In a power cut a fitter cranks the actuator by hand through an opening in its rear cover. We need the plug that keeps this opening watertight the rest of the time.

The cover is of aluminium A380, painted. Measured inward from the cover's outer face, the opening has a recess 13.5 wide down to 1.5, a sealing bore of 10.4 down to 3.7, and an M10x1 thread down to 10. A cone at the mouth of the sealing bore starts at 11.2. The seal is an O-ring 8x1.5. The motor pinion turns behind the opening, its end at 13.5.

The fitter carries one tool, a 5 mm hexagon key, and must be able to remove the plug with it after years outdoors under the hose. There is no load beyond tightening. Quantity: 3,000 a year.

Years of wet without seizing point to stainless steel; 303 turns cleanly, and the plug is passivated. Against wet stainless steel, though, the cover's aluminium corrodes, and the crust can hold the plug fast. The O-ring keeps the thread dry but not the head's seat, so thread and head must be greased each time the plug goes in.

The 13 mm head seats on the recess floor. It is 2.2 thick and stands 0.7 proud of the cover. Behind it a groove of 8 mm diameter, 2.1 long, holds the O-ring. In the 10.4 bore the ring has 1.2 mm of height for its 1.5 mm cord, a squeeze of 20 percent.

The M10x1 thread ends at a depth of 9.5, which leaves 4 mm to the turning pinion.

The socket is broached for the fitter's 5 mm key, 2.5 deep over a drilled pilot. It runs slightly into the groove's section, where the hexagon's corners, 5.8 across, still leave 1.1 mm of wall.

The model, in FreeCAD:

```python
"""Drive plug. Z = 0 is the head's seat on the recess floor, 1.5 in from the cover's outer face; Z runs inward."""

from math import cos, dist, pi, radians, sin, tan

import FreeCAD as App
import Part
from FreeCAD import Vector

DRILL_POINT = 140
PLUG_THREAD = (10, 1)
HEX_KEY = 5.05  # for an ISO 2936 key of 5
PLUG_STEPS = [(13, -2.2, 0, 0.4, 0), (8, 0, 2.1), (PLUG_THREAD[0], 2.1, 8, 0, 0.7)]
PLUG_SOCKET = (2.5, 3)  # depth of the hexagon and of its pilot hole


def lean(height, angle):
    return height * tan(radians(angle))


def polygon(points):
    return Part.Face(Part.makePolygon([*points, points[0]]))


def contour(steps):
    """The (diameter, z) corners along a table of steps."""
    points = []
    for d, start, end, *edges in steps:
        first, last = edges or (0, 0)
        for point in ((d - 2 * first, start), (d, start + first), (d, end - last), (d - 2 * last, end)):
            if not points or dist(point, points[-1]) > 1e-6:
                points.append(point)
    return points


def section(steps):
    """The half section of a turned piece."""
    corners = [(0, steps[0][1]), *contour(steps), (0, steps[-1][2])]
    return polygon([Vector(d / 2, 0, z) for d, z in corners])


def drilled(diameter, depth):
    """A drilled hole down from the origin, with its point."""
    radius = diameter / 2
    tip = -depth - lean(radius, 90 - DRILL_POINT / 2)
    profile = polygon([Vector(0, 0, 0), Vector(0, 0, tip), Vector(radius, 0, -depth), Vector(radius, 0, 0)])
    return profile.revolve(Vector(0, 0, 0), Vector(0, 0, 1), 360)


def hexagon(across_flats, z=0):
    radius = across_flats / 2 / cos(pi / 6)
    return polygon([Vector(radius * cos(i * pi / 3), radius * sin(i * pi / 3), z) for i in range(6)])


face = PLUG_STEPS[0][1]
plug = section(PLUG_STEPS).revolve(Vector(0, 0, 0), Vector(0, 0, 1), 360)
pilot = drilled(5, PLUG_SOCKET[1])
pilot.Placement = App.Placement(Vector(0, 0, face), App.Rotation(Vector(1, 0, 0), 180))
plug = plug.cut(pilot)
plug = plug.cut(hexagon(HEX_KEY, face).extrude(Vector(0, 0, PLUG_SOCKET[0])))

result = plug.removeSplitter()
Part.show(result)
```
